- Eight per robot, 80 a year.
- Carries one end of a wheel's axle where it crosses a fork limb made of box section, 25 mm deep with 3 mm walls.
- The limb has a 25 mm hole through both walls. The sleeve is welded there, and both ends must finish flush with the limb.
- The axle is 19.98 mm in diameter and is pushed through two opposite sleeves, 138 mm apart between inner faces. It steps down to its threaded end 3 mm inside each sleeve's outer end, so it bears on 22 mm of the bore.
- Nuts on the axle clamp a washer and a wheel spacer against the sleeve's ends with about 10 kN, which the thin limb could not bear.
- Wheel load: 1,230 N across the sleeve.
- At the two drive wheels the chain pulls as well, 56 mm to one side of the wheel's middle: 5,290 N at the peak torque of 300 N m, of which the nearer sleeve takes 4,460 N.

The nuts would squeeze the hollow limb shut, so the sleeve spans its full 25 mm depth and takes the clamp itself. With a 24.8 mm outside and a 20.2 mm bore, the ring left inside the end chamfers is 88 mm², and 10 kN gives 114 MPa there. S235 bears that and welds well. The wheel's load adds only 1,230 / (20.2 × 22) = 2.8 MPa on the bore. With the chain's peak pull it is at most (1,230 + 4,460) / (20.2 × 22) = 12.8 MPa, still little for S235.

Outside, 0.2 mm of play lets the sleeve slip into its hole. A 1 mm chamfer at each end makes a groove for the weld, which is then dressed flush.

The bore is the delicate part. Two sleeves must line up across the fork, and welding shifts both. Each is turned from bar with a smaller pilot bore, and the pair is drilled out to 20.2 mm in one pass after welding. The axle then slides in with 0.22 mm to spare.

The part in build123d (millimetres):

```python
"""Fork sleeve."""

from collections import namedtuple
from functools import cache
from build123d import *

Tube = namedtuple("Tube", "w h wall")
Sleeve = namedtuple("Sleeve", "d bore length edge", defaults=(0.3,))
FORK = Tube(50, 25, 3)
FORK_SLEEVE = Sleeve(24.8, 20.2, FORK.h, 1)


def lathe(outline, inside=()):
    """Revolves an outline of (diameter, z) about z, in the part that is being built."""
    inside = inside or [(0, outline[0][1]), (0, outline[-1][1])]
    with BuildSketch(Plane.XZ) as section:
        Polygon(*[(d / 2, z) for d, z in (*outline, *reversed(inside))], align=None)
    revolve(section.sketch, Axis.Z)


def bored(outline, d):
    return [(d, outline[0][1]), (d, outline[-1][1])]


def sleeve_outline(size):
    return [(size.d - 2 * size.edge, 0), (size.d, size.edge), (size.d, size.length - size.edge), (size.d - 2 * size.edge, size.length)]


def sleeve(size):
    with BuildPart() as part:
        lathe(sleeve_outline(size), bored(sleeve_outline(size), size.bore))
    return part.part


@cache
def make_fork_sleeve():
    return sleeve(FORK_SLEEVE)


result = make_fork_sleeve()
```
